Inside a vacuum chamber's door, a wall cooled by nitrogen faces the test article. Two identical sheets, one turned about the upright axis, make up its surface.

Datum: the wall's centre; x outward, y up, in mm.
- Upright steel tubes, 28 square and at -180 °C, run at x = 200, 600, 1000, 1400 and 1790. They carry the sheet.
- Headers begin at y = ±2096.
- A thin skirt, 384 deep, surrounds the wall at x = 1925, its corners cut along x + y = 3741.
- Fixed to the warm door, and not to be touched: posts of 40 at (100, 400) and (400, -2036), and lugs within x = 1032 to 1168, y = -1907 to -1743. The wall shrinks toward the upper post by up to 4 mm a metre.
- Heat on the sheet: 460 W/m²; nowhere warmer than -160 °C.
- High vacuum, bake-out at 100 °C.
- Two a year.

The sheet has to carry heat sideways to the tubes, so conductivity comes first. The widest clear gap between tubes is 372 mm. In 1.5 mm copper its middle is warmer by 460 x 0.186² / (2 x 400 x 0.0015) = 13 K, which makes -167 °C. Beside the lugs' window, 209 from the next tube, it is 17 K at most. A 1 mm sheet would use up the whole allowance of 20 K. Only the outer edge, which also takes in the skirt's heat, would pass the limit in plain sheet. At 460 W/m² the skirt brings 177 W per metre of edge, 122 mm from the last tube: 177 x 0.122 / (400 x 0.0015) = 36 K. With 6 K from the sheet's own heat the edge would reach -138 °C, which is 22 K too warm. So each face carries a copper strip 111 wide and 3 thick, which ends 5 short of the last tube and of the skirt. Both faces need one, because the second sheet is turned: a single strip that reached over the tube would lie between sheet and tube there. The strips run on into the cut corners and end 5 short of the slanting skirt, so they are 3850 long at the tube and 3628 at the skirt. They add 22 kg to the half's 106, so with both halves the posts carry 45 kg more. The copper is now 7.5 mm thick over 111 mm of the way and 1.5 mm over the other 11, so the skirt's heat makes 177 / 400 x (0.111 / 0.0075 + 0.011 / 0.0015) = 10 K. With 2 K from the sheet's own heat the edge stays at -168 °C. In the corners the skirt slants at 45° and brings up to 1.41 times the heat per metre of height, and 13 mm of the way are bare: 177 x 1.41 / 400 x (0.109 / 0.0075 + 0.013 / 0.0015) + 2 = 17 K at most. Stainless conducts about a thirtieth as well and is out of the question.

Each half is 1927 x 4172 mm, and a slit of 10 is left between the two. The edge stands about 5 over the skirt, for the weld. Above and below it ends 10 short of the headers, clear of the tubes' welds.

The posts pass through holes of 64, with 12 all round. The lower post is 2436 below the upper one, so the wall moves by 10 there and still doesn't touch. The lugs get a window of 154 x 250.

The sheet and its strips are laser-cut. The strips are brazed on first, along all four edges, with copper-phosphorus filler. The slanting ends need it too, as the corners' heat comes in there. On copper it needs no flux, which would stay under them, and it melts only from 710 °C, so the tubes' silver solder, at about 650 °C, doesn't loosen them. Every 200 mm the seams have a break of 5, which lets the air out. After that the sheet is silver brazed to the tubes. It is then coated in a black that doesn't outgas, to absorb the article's heat.

The part in CadQuery (millimetres):

```python
"""Door shroud sheet."""

import cadquery as cq

AXIS_Z = 3050
FEED_Z = 2136
SHEET_T = 1.5
SHROUD_W = 1900
PANEL_GAP = 10
HEADER_W = 80
HEADER_SEAT = HEADER_W / 2
END_PITCH = 400
LUG_W = 120
END_POST_D = 40
END_POST, END_GUIDE = (100, 400), (END_PITCH, FEED_Z - HEADER_SEAT - LUG_W / 2)  # it hangs near its middle, and is guided at its headers
HEM_W = SHROUD_W + 25
HEM_H = FEED_Z + HEADER_SEAT
HEM_CUT = 360
TRACK_X = 1100
BEAM_W = 150
BEAM_H = 250
BEAM_Z = 1225
TUBE_D = 28
LAST_TUBE_X = 1790
STRIP_T = 3
STRIP_GAP = 5  # to the last tube and to the skirt


def end_sheet(guides):
    """The posts and guides pass through it without touching."""
    high, wide, slant = FEED_Z - HEADER_SEAT - 10, HEM_W + 7, HEM_W + HEM_H - HEM_CUT + 9
    upper = [(wide, slant - wide), (slant - high, high), (PANEL_GAP / 2, high)]
    posts = [END_POST, *[(END_GUIDE[0], t * END_GUIDE[1]) for t in guides]]
    return (
        cq.Workplane("XY")
        .polyline([(x, -y) for x, y in upper[::-1]] + upper)
        .close()
        .pushPoints(posts)
        .circle((END_POST_D + 24) / 2)
        .extrude(SHEET_T)
    )


def edge_strips():
    """They lead the skirt's heat to the last tube. One lies on each face, so that the sheet can be turned."""
    inner, outer, slant = LAST_TUBE_X + TUBE_D / 2 + STRIP_GAP, HEM_W - STRIP_GAP, HEM_W + HEM_H - HEM_CUT - 7
    return (
        cq.Workplane("XY")
        .workplane(offset=-STRIP_T)
        .polyline([(inner, inner - slant), (outer, outer - slant), (outer, slant - outer), (inner, slant - inner)])
        .close()
        .extrude(SHEET_T + 2 * STRIP_T)
    )


def make_door_shroud_sheet():
    beam = (
        cq.Workplane("XY")
        .center(TRACK_X, BEAM_Z - AXIS_Z)
        .rect(BEAM_W + 4, BEAM_H)
        .extrude(SHEET_T)
        .edges("|Z")
        .fillet(10)
    )
    return end_sheet([-1]).cut(beam).union(edge_strips())


result = make_door_shroud_sheet()
```
